The upper half of a folding drone's body covers the electronics and holds down four arms. In mm from the ground under its centre (x right as seen from ahead, y aft, z up), the lower half ends at z 45 ahead of y -6 and at z 19 behind y 22. Its 6 mm pivot posts end at (±24, -50, 45.9) and (±24, 43, 19.8), above arm roots topped at z 44.7 and 18.6. Each post's end has a 3.85 mm socket, 3.2 deep, with a 2.1 mm screw hole in its floor. The lower half's other 2.1 mm screw holes meet this part at (±20, -72, 43.5), (±22.3, -26, 35) and (±22.3, 53, 12). A battery 32.8 wide enters at the tail, z 19.3 to 41.3, and barbs 1.2 proud of its sides catch behind the rear wall at y 56.4; a roof cover, 37 wide narrowing to 25, rests at z 52 from y -27 aft, with 1.7 mm screws from below at (0, -20) and (0, 35); a visor, 49 by 8.6, fills the nose at z 45. Folded, the 12 mm wide front arms point aft and 22 degrees outward, and lie in this part's flanks up to z 48. In a landing each arm pries with 4.5 N, 85 out. We need 100,000 a year.

Everything here hangs on mass and on the four pivots, so this is a thin ABS moulding that is thicker where the arms bear. The flanks are 1.4 mm over the front arms, 1.25 mm at the tail and 1.0 mm at the waist. The roof is 1.0 to 1.1 mm.

Each post enters an 8.8 mm tube whose end stops 0.03 mm over the arm's root and holds it down. Moulding alone won't hold so fine a gap, so the mould's pockets for the tubes are first cut shallow, then deepened to suit the first arms and lower halves. The front bores are round and locate the shell. The rear ones are slotted 0.4 mm lengthwise, so shrinkage can't make the posts bind.

A landing brings 4.5 x 85 = 380 N mm to each pivot. At the rear, three ribs from each tube carry this into the walls and a screw boss. The roof cover sits in a recess whose 1.25 mm floor has windows to save weight. The battery's door leans 3 degrees at its outer edges, so the mould halves can shut there without a slide. Just inside, its jambs lean only 0.7 degrees, to stay close to the battery. The wall round it is 1.5 mm.

The part in build123d (millimetres):

```python
"""Upper shell."""

import functools
import math
from build123d import *

DRAFT = 1.0
SHELL_DRAFT = 1.5
SHUT_OFF = 3                    # the lean of windows and notches, where the mould's halves shut on each other
COVE = 0.6
SHELL_WALL = 1.25
DOOR_WALL = 1.5                 # the shells' rear wall, round the battery's door
JAMB_LEAD_IN, JAMB_DRAFT = 1, 0.7
WALL = 1.1
RIB = 1.0
PILOT_D = 1.35
CLEAR_D = 1.9
BOSS_D = 3.6
SLIP = 0.2                      # play of moulded pivots and spigots, on the diameter
NOSE_Y, REAR_Y, TAIL_Y = -91.5, 58.5, 69
SEAM_HIGH, SEAM_LOW = 45, 19    # the shells' seam, at the nose and at the tail
SEAM_STEP = (-6, 22)            # it falls between these two stations
SHOULDER_Z = 44
CROWN = [(-94, 23.6, 50.4, 4.5, 2.2, 4.5), (-86, 25.4, 51.7, 3.7, 1.9, 6.5), (-76, 27.3, 53.3, 3.3, 1.5, 10),
         (-62, 28.6, 55.5, 2.9, 1.0, 15), (-46, 29.4, 57.7, 2.6, 0.4, 20), (-33, 29.7, 58.8, 2.5, 0, 22),
         (-24, 29.0, 59.3, 2.5, 0, 22), (-14, 25.6, 59.6, 2.5, 0, 22), (-2, 22.8, 59.6, 2.5, 0, 22),
         (12, 21.2, 59.4, 2.4, 0, 22), (32, 20.2, 58.7, 2.2, 0, 22), (56, 19.8, 57.0, 1.8, 0, 22),
         (71, 19.8, 55.9, 2.1, 0, 22)]
VALLEY_WIDTH = 6
CROWN_SKIN = ((-94, 1.1, 1), (-68, 1.1, 1), (-54, 1.4, 1.1), (-40, 1.4, 1.1), (-26, SHELL_WALL, 1.1), (-20, 1, 1), (-8, 1, 1),
              (2, SHELL_WALL, 1), (71, SHELL_WALL, 1))
PLAN = [(13, NOSE_Y, 28), (26.5, -83.5, 0), (36, -76, 0), (36, REAR_Y, 0)]
SPINE = [(9, -27.6, 60), (18.6, -27.0, 4), (14.0, -6, 80), (13.3, 20, 200), (12.5, 52, 0), (12.5, TAIL_Y, 1.5)]
SPINE_Z = 52
SPINE_GAP = 0.15
SPINE_SCREWS = [(0, -20), (0, 35)]
SPINE_WINDOWS = [(11.6, -16, 31.5), (10.6, 38.5, 55)]         # half width, from y, to y
SPINE_SIDE_WINDOW = (3.2, 14.4, -25, -18)                   # from x, to x, from y, to y; one each side of the front screw
KEEL_Z = 7
LUG = [(31.2, 36, 4), (31.2, 57.2, 4)]
LUG_TOP, LUG_ROOF = 23.5, 1.5
FRAMES_X, FRAMES_Y = (17, 20.8), (36.9, 43, 49)             # ribs that carry the rear lugs and guide the battery
SHELL_SCREWS = [(s * x, y, z) for x, y, z in ((20, -72, 43.5), (22.3, -26, 35), (22.3, 53, 12)) for s in (-1, 1)]
SEAT_SLOT = 0.4
EYE_X, EYE_A, EYE_B = 17.1, 7.3, 4.3        # centre and half axes of its oval ends
BRIDGE_HALF = 2.1
VISOR_SINK, VISOR_THICK = 0.3, 2.2
PIVOT_X = 24
FRONT = dict(
    pivot_y=-50, length=77, z=36, open=214, folded=112,
    # x along the arm from its rotor, half width, top over the arm's own z
    beam=[(3, 9.8, 13.5), (6, 9.2, 13.5), (8, 8.5, 13.5), (11, 7.4, 13.5), (15, 6.7, 13.5), (20, 6.6, 13.5),
          (43, 6.6, 13.5), (54, 6.2, 11.7), (60, 6.0, 10.3), (68, 6.0, 8.6), (76, 6.0, 8.5)],
    # x and the side walls' thickness: thin beside the motor, for its cooling air, and thick where the arm bends most
    sides=[(3, WALL), (12, 0.95), (30, 0.95), (38, WALL), (52, WALL), (66, 2.2), (76, 2.2)],
    root_rim=2, root_top=8.7, lamp_x=43)
REAR = dict(
    pivot_y=43, length=85, z=5, open=144, folded=257,
    beam=[(3, 6.6, 13.5), (44, 6.6, 13.5), (67, 6.0, 13.4), (84, 6.0, 13.4)],
    sides=[(3, WALL), (12, 0.95), (30, 0.95), (38, WALL), (60, WALL), (74, 1.8), (84, 1.8)],
    root_rim=6.5, root_top=13.6, lamp_x=1)
SILL_GAP = 0.3
POST_D, POST_SEAT_D, POST_IN, POST_SOCKET, POST_DRAFT = 6.2, 8.8, 1.2, 3.2, 0.7
END_PLAY = 0.03
PIVOT_BOSS_D = 3.4
PACK_HALF = 16.4
PACK_TOP = 41.3
PACK_PLAY = 0.3
DECK_Z = PACK_TOP + PACK_PLAY


def lean(degrees):
    return math.tan(math.radians(degrees))


def polar(radius, degrees):
    return Vector(radius * math.cos(math.radians(degrees)), radius * math.sin(math.radians(degrees)))


def between(rows, x):
    """A table's row at x, on smooth curves that never overshoot."""
    rates = [[(v - u) / (b[0] - a[0]) for u, v in zip(a, b)] for a, b in zip(rows, rows[1:])]
    slopes = [rates[0], *([2 * p * q / (p + q) if p * q > 0 else 0 for p, q in zip(a, b)]
                          for a, b in zip(rates, rates[1:])), rates[-1]]
    k = min(max(sum(row[0] <= x for row in rows) - 1, 0), len(rows) - 2)
    h = rows[k + 1][0] - rows[k][0]
    t = (x - rows[k][0]) / h
    return [(1 + 2 * t) * (1 - t) ** 2 * a + t * (1 - t) ** 2 * h * p + t * t * (3 - 2 * t) * b + t * t * (t - 1) * h * q
            for a, b, p, q in zip(rows[k], rows[k + 1], slopes[k], slopes[k + 1])][1:]


def steps(first, last, count):
    return [first + (last - first) * k / count for k in range(count + 1)]


def both_sides(half):
    return [*half, *((-x, y, r) for x, y, r in reversed(half))]


def oblong(x0, x1, y0, y1, radius=0):
    return [(x1, y0, radius), (x1, y1, radius), (x0, y1, radius), (x0, y0, radius)]


def outline(corners, grow=0):
    """The closed outline through corners (x, y, radius), anticlockwise, grown outward."""
    arcs = []
    for before, (x, y, radius), after in zip([corners[-1], *corners], corners, [*corners[1:], corners[0]]):
        come, go = Vector(x - before[0], y - before[1]).normalized(), Vector(after[0] - x, after[1] - y).normalized()
        turn = math.atan2(come.cross(go).Z, come.dot(go))
        corner = Vector(x, y) + Vector(come.Y + go.Y, -come.X - go.X) * (grow / (1 + come.dot(go)))
        radius = radius and max(radius + grow * math.copysign(1, turn), 0.2)
        reach, sag = radius * math.tan(abs(turn) / 2), radius / math.cos(turn / 2) - radius
        arcs.append((corner - come * reach, radius and corner + (go - come).normalized() * sag, corner + go * reach))
    edges = []
    for (start, middle, end), following in zip(arcs, [*arcs[1:], arcs[0]]):
        edges += [Edge.make_three_point_arc(start, middle, end)] if middle else []
        edges.append(Edge.make_line(end, following[0]))
    return Wire(edges)


def prism(corners, z0, z1, draft=0, grow=0, on=Plane.XY):
    """An outline at z0, drawn out to z1; a positive draft narrows it on the way."""
    start = Pos(Z=z0) * outline(corners, grow)
    if not draft:
        return on.location * Solid.extrude(Face(start), (0, 0, z1 - z0))
    end = Pos(Z=z1) * outline(corners, grow - abs(z1 - z0) * lean(draft))
    return on.location * Solid.make_loft([start, end], ruled=True)


def turned(profile, x=0, y=0):
    """A profile (radius, z) turned about an upright axis."""
    return Pos(x, y) * Solid.revolve(Face(Wire.make_polygon([(r, 0, z) for r, z in profile])), 360, Axis.Z)


def slotted(profile, long, x, y):
    """The same, drawn out along y."""
    half = Face(Wire.make_polygon([(r, long / 2, z) for r, z in profile]))
    end, side = Solid.revolve(half, 180, Axis((0, long / 2, 0), (0, 0, 1))), Solid.extrude(half, (0, -long, 0))
    return Pos(x, y) * end.fuse(side, *(Rot(Z=180) * part for part in (end, side)))


def pin(x, y, d, z0, z1, draft=0):
    """A round pin, d across at z0, that thickens toward z1 by its draft."""
    return turned([(0, z0), (d / 2, z0), (d / 2 + abs(z1 - z0) * lean(draft), z1), (0, z1)], x, y)


def boss(x, y, tip, root, deep, outside=BOSS_D, pilot=PILOT_D):
    """A screw boss with its cored pilot hole and lead-in."""
    way = math.copysign(1, root - tip)
    return turned([(pilot / 2 + 0.2, tip), (outside / 2, tip), (outside / 2 + abs(root - tip) * lean(0.7), root), (0, root),
                   (0, tip + way * deep), (pilot / 2 - 0.03, tip + way * deep), (pilot / 2 + 0.03, tip + way * 0.25)], x, y)


def rib(start, end, tip, root, thick=RIB):
    """A drafted rib between two points of the plan."""
    start, end = Vector(start), Vector(end)
    across = Vector((end - start).Y, -(end - start).X).normalized() * (thick / 2)
    return prism([(p.X, p.Y, 0) for p in (start + across, end + across, end - across, start - across)], tip, root, -0.6)


def coved(room, way):
    """A room with the edges of its top (1) or bottom (-1) rounded; they are inside corners of the moulding."""
    return room.fillet(COVE, room.faces().sort_by(Axis.Z)[-1 if way > 0 else 0].edges())


def dome(half, high, fullness, valley=0, valley_x=0):
    """Points (x, rise) at even steps over one side of a section, from its edge to its middle."""
    fine = []
    for turn in steps(0, math.pi / 2, 300):
        rise = math.sin(turn) ** (2 / fullness)
        x = (half - lean(SHELL_DRAFT) * high * rise) * max(math.cos(turn), 0) ** (2 / fullness)
        dip = sum(math.exp(-((x + s * valley_x) / VALLEY_WIDTH) ** 2) for s in (-1, 1))
        fine.append(Vector(x, rise * (high - valley * dip)))
    run = [0]
    for a, b in zip(fine, fine[1:]):
        run.append(run[-1] + (b - a).length)
    points = [fine[0]]
    for goal in steps(0, run[-1], 16)[1:-1]:
        k = sum(s <= goal for s in run) - 1
        points.append(fine[k] + (fine[k + 1] - fine[k]) * ((goal - run[k]) / (run[k + 1] - run[k])))
    return [*points, Vector(0, fine[-1].Y)], run[-1] / 16


def hull_section(y, half, base, peak, skirt, *shape):
    """A section of the hull: a dome from base to peak, and drafted sides from base to skirt."""
    way = math.copysign(1, peak - base)
    side, step = dome(half, abs(peak - base), *shape)
    points = [Vector(s * p.X, y, base + way * p.Y) for s, part in ((1, side), (-1, side[-2::-1])) for p in part]
    ends = [Vector(-lean(SHELL_DRAFT), 0, s * way).normalized() * step for s in (1, -1)]
    arch = Edge.make_spline(points, ends, parameters=list(range(len(points))), scale=False)
    foot = half + abs(skirt - base) * lean(SHELL_DRAFT)
    rest = [points[-1], Vector(-foot, y, skirt), Vector(foot, y, skirt), points[0]]
    return Wire([arch, *(Edge.make_line(a, b) for a, b in zip(rest, rest[1:]))])


def inset(rows, x, column, wall):
    """How far a column of a table moves for a wall that is measured square to the slope."""
    return wall * math.hypot(1, between(rows, x + 0.5)[column] - between(rows, x - 0.5)[column])


STATIONS = steps(CROWN[0][0], CROWN[-1][0], 33)


@functools.cache
def crown_hull(wall=0, skin=()):
    """The outside, or the inside behind an even wall or behind a table of walls."""
    sections = []
    for y in STATIONS:
        (half, top, *shape), (flank, roof) = between(CROWN, y), between(skin, y) if skin else (wall, wall)
        sections.append(hull_section(y, half - inset(CROWN, y, 0, flank), SHOULDER_Z - wall / 4,
                                     top - inset(CROWN, y, 1, roof), KEEL_Z + 2 - flank, *shape))
    return Solid.make_loft(sections)


def past_seam(way):
    """All that lies above (1) or below (-1) the seam of the shells."""
    seam = [(-150, SEAM_HIGH, 0), (SEAM_STEP[0], SEAM_HIGH, 0), (SEAM_STEP[1], SEAM_LOW, 0), (150, SEAM_LOW, 0)]
    return prism([*seam, (150, way * 120, 0), (-150, way * 120, 0)], -80, 80, on=Plane.YZ)


def hull_ends(way, wall=0):
    """The nose and the rear wall of the upper (1) or lower (-1) shell, each drafted from its own stretch of seam."""
    def trim(z):
        nose, rear = (way * (z - seam) * lean(draft) for seam, draft in ((SEAM_HIGH, 3), (SEAM_LOW, SHELL_DRAFT)))
        thicker = DOOR_WALL - wall if wall else 0
        corners = [*((x, y + nose, r) for x, y, r in PLAN[:-1]), (PLAN[-1][0], REAR_Y - rear - thicker, 0)]
        return Pos(Z=z) * outline(both_sides(corners), -wall)
    return Solid.make_loft([trim(0), trim(66)], ruled=True)


def visor_outline(grow=0):
    """Two ovals and the bridge between them, in the plane of x and z."""
    with BuildSketch(Plane.XZ) as sketch:
        with Locations((-EYE_X, SEAM_HIGH), (EYE_X, SEAM_HIGH)):
            Ellipse(EYE_A + grow, EYE_B + grow)
        with Locations((0, SEAM_HIGH)):
            Rectangle(2 * EYE_X, 2 * (BRIDGE_HALF + grow))
        fillet([v for v in sketch.vertices() if abs(v.X) < EYE_X], 7 - grow)
    return sketch.sketch.face()


def visor_window():
    """The mouth of the shells, cut a little deeper than the nose wall."""
    through = Solid.extrude(Pos(Y=NOSE_Y - 40) * visor_outline(), (0, 60, 0))
    return through.cut(prism(both_sides(PLAN), 0, 66, grow=-SHELL_WALL - VISOR_THICK))


def root_z(arm):
    """The underside of an arm's root."""
    return arm["z"] + arm["root_rim"] - WALL


def sided(shape):
    return [shape, shape.mirror(Plane.YZ)]


def sweep_room(arm, z0, z1, reach, start=0):
    """What the left arm sweeps as it folds, between its stops on the lower half. With start: only the last part of the swing."""
    way, edges = math.copysign(1, arm["folded"] - arm["open"]), []
    half = arm["beam"][-1][1] + 0.05 - (WALL + SILL_GAP) * lean(SHUT_OFF)       # the stops meet the arm at its rim
    first = arm["folded"] - 30 * way if start else arm["open"]
    for angle, s in ((first, -way), (arm["folded"], way)):
        edges.append([polar(along, angle) + polar(s * wide, angle + 90)
                      for along, wide in ((start, half), (16, half + start / 40), (reach, half + reach / 45))])
    arc = [polar(reach + 4, a) for a in steps(first, arm["folded"], 3)]
    points = [*edges[0], *arc, *edges[1][::-1]][::int(way)]
    return prism([(p.X - PIVOT_X, p.Y + arm["pivot_y"], 0) for p in points], z0, z1, -SHUT_OFF)


def pivot_screw(arm):
    """x, y and the height at which the upper shell's boss stands in the right pivot's post."""
    return PIVOT_X, arm["pivot_y"], arm["z"] + arm["root_top"] - POST_SOCKET + POST_IN


def post_r(rise):
    """The post's radius, so far over the underside of the arm's root."""
    return POST_D / 2 - rise * lean(POST_DRAFT)


def pivot_seat(arm, root):
    """The upper shell's tube, which takes the tip of the post and holds the arm down."""
    x, y, _ = pivot_screw(arm)
    seat = arm["z"] + arm["root_top"] + END_PLAY
    r, rise = post_r(seat - root_z(arm)) + SLIP / 2, root - seat
    bore = [(0, seat), (r + 0.3, seat), (r, seat + 0.3), (r - rise * lean(POST_DRAFT), root), (0, root)]
    with BuildPart() as tube:
        add(pin(x, y, POST_SEAT_D, seat, root, 0.6))
        if arm is FRONT:
            add(turned(bore, x, y), mode=Mode.SUBTRACT)
        else:
            add(slotted(bore, SEAT_SLOT, x, y), mode=Mode.SUBTRACT)
    return tube.solid()


def lug_ribs(tip, root):
    """From the rear posts to the walls and screw bosses of their lugs."""
    post = Vector(-PIVOT_X, REAR["pivot_y"])
    return [each for angle, reach in ((80, 8.8), (180, 6.6), (270, 6.4))
            for each in sided(rib(post + polar(POST_D / 2 + 0.5, angle), post + polar(reach, angle), tip, root, SHELL_WALL))]


def visor_ribs(tip, root):
    return [rib((x, NOSE_Y + VISOR_SINK + VISOR_THICK + 0.15), (x, NOSE_Y + 6.5), tip, root, SHELL_WALL) for x in (-4, 4)]


def fold_stop(arm, reaches, tip, root, beyond=(), thick=SHELL_WALL):
    # The wall that backs a left arm's slot, just clear of the folded arm, which stops on the lower half
    inward = arm["folded"] + math.copysign(90, arm["folded"] - arm["open"])
    back = [Vector(-PIVOT_X, arm["pivot_y"]) + polar(along, arm["folded"]) + polar(arm["beam"][-1][1] + 0.12, inward) for along in reaches]
    face = sorted([*((p.X, p.Y) for p in back), *beyond], key=lambda p: p[1])
    return prism([*((x + thick, y, 0) for x, y in face), *((x, y, 0) for x, y in face[::-1])], tip, root, -0.55)


def front_stop(tip, root, short):
    """It runs on toward the middle screw, and ends so far short of it."""
    x, y, _ = SHELL_SCREWS[2]
    return fold_stop(FRONT, (8, 14), tip, root, [(x - SHELL_WALL / 2, y - short)])


def spine_recess(wall=0):
    corners = both_sides([*SPINE[:-1], (SPINE[-1][0], TAIL_Y + 20, 0)])
    return prism(corners, SPINE_Z - wall, 66, -DRAFT, grow=SPINE_GAP + wall)


def lug_bar(z0, z1, wall=0):
    """The two rear lugs, drafted from the seam to the closed end at z1."""
    with BuildPart() as bar:
        add(prism(both_sides(LUG), z0, z1, SHELL_DRAFT, grow=abs(SEAM_LOW - z0) * lean(SHELL_DRAFT) - wall))
        fillet(bar.edges().group_by(Axis.Z)[-1 if z1 > z0 else 0], 1.6 - wall)
    return bar.solid()


def battery_door():
    # Its sides lean; on each a jamb with a lead-in stays close to the battery, and the latch catches behind it
    half, foot = PACK_HALF + PACK_PLAY, SEAM_LOW - 1
    door = prism(both_sides([(half + (DECK_Z - foot) * lean(SHUT_OFF), foot, 0), (half, DECK_Z, 1.3)]), 5 - REAR_Y, -150, on=Plane.XZ)
    edge = REAR_Y - JAMB_LEAD_IN
    jamb = [(half, REAR_Y - 6, 0), (half + 3, REAR_Y - 6, 0), (half + 3, edge + 3, 0), (half, edge, 0)]
    return door.cut(*sided(prism(jamb, DECK_Z, foot - 1, JAMB_DRAFT)))


@functools.cache
def upper_skin():
    with BuildPart() as skin:
        add(crown_hull())
        add(hull_ends(1), mode=Mode.INTERSECT)
        add(lug_bar(KEEL_Z + 3, LUG_TOP))
        add(coved(spine_recess(), -1), mode=Mode.SUBTRACT)
        # Windows and screw holes in the floor of the recess
        add([prism(oblong(-half, half, y0, y1, 3), SPINE_Z - 2, SPINE_Z + 1) for half, y0, y1 in SPINE_WINDOWS], mode=Mode.SUBTRACT)
        add(sided(prism(oblong(*SPINE_SIDE_WINDOW, 2), SPINE_Z - 2, SPINE_Z + 1)), mode=Mode.SUBTRACT)
        add([pin(x, y, CLEAR_D, SPINE_Z - 2, SPINE_Z + 1) for x, y in SPINE_SCREWS], mode=Mode.SUBTRACT)
    return skin.solid()


@functools.cache
def upper_room():
    """All that is open under the upper shell."""
    with BuildPart() as room:
        add(crown_hull(skin=CROWN_SKIN))
        add(hull_ends(1, SHELL_WALL), mode=Mode.INTERSECT)
        fillet(room.faces().sort_by(Axis.Y)[-1].edges().sort_by(Axis.Z)[1:], COVE)
        # The spine's recess; a gusset ties it to the first frame, and ahead of that its corner with the roof is rounded
        floor, first = SPINE_Z - SHELL_WALL, FRAMES_Y[0]
        gussets = sided(rib((SPINE[-1][0], first), (FRAMES_X[0], first), floor + 0.1, 58, RIB))
        add([spine_recess(SHELL_WALL), *gussets], mode=Mode.SUBTRACT)
        fillet([e for e in room.edges(Select.NEW) if e.bounding_box().min.Z > floor + 0.5 and e.center().Y < first - 1], COVE)
        # Frames that take the rear arms' bending into the side walls
        frames = [frame for y in FRAMES_Y for frame in sided(rib((FRAMES_X[0], y), (FRAMES_X[1], y), SEAM_LOW + 0.3, SPINE_Z, SHELL_WALL))]
        add(frames, mode=Mode.SUBTRACT)
        fillet([e for e in room.edges(Select.NEW) if e.bounding_box().size.Z > 1 and abs(e.center().X) > FRAMES_X[0]], COVE)
        add(lug_bar(KEEL_Z + 3, LUG_TOP - LUG_ROOF, SHELL_WALL).cut(*frames))
        add(past_seam(-1))
        # Mouths for the visor, the battery and the folded front arms
        add(visor_window())
        add(battery_door())
        add(sided(sweep_room(FRONT, SEAM_HIGH + 3.2, SEAM_HIGH - 1, 44, start=9)))
        # Pivot seats, screw bosses and the visor's back stops
        for arm, root in ((FRONT, 57), (REAR, LUG_TOP)):
            add(sided(pivot_seat(arm, root)), mode=Mode.SUBTRACT)
            add(sided(boss(*pivot_screw(arm), root, 5.5, PIVOT_BOSS_D)), mode=Mode.SUBTRACT)
        add([boss(x, y, z, LUG_TOP if z < SEAM_LOW else 58, 6.5) for x, y, z in SHELL_SCREWS], mode=Mode.SUBTRACT)
        add(visor_ribs(SEAM_HIGH + 0.3, SEAM_HIGH + 7), mode=Mode.SUBTRACT)
        add(sided(front_stop(SEAM_HIGH + 0.1, 58, 1)), mode=Mode.SUBTRACT)
        # Ribs that tie the rear seats to their lugs and the frames
        add(lug_ribs(SEAM_LOW + 0.2, LUG_TOP), mode=Mode.SUBTRACT)
        add(sided(rib((20, LUG[0][1] + 0.6), (20, LUG[1][1] - 0.6), SEAM_LOW + 0.1, LUG_TOP, SHELL_WALL)), mode=Mode.SUBTRACT)
    return room.solid()


with BuildPart() as shell:
    add(upper_skin())
    add(upper_room(), mode=Mode.SUBTRACT)

result = shell.part
```
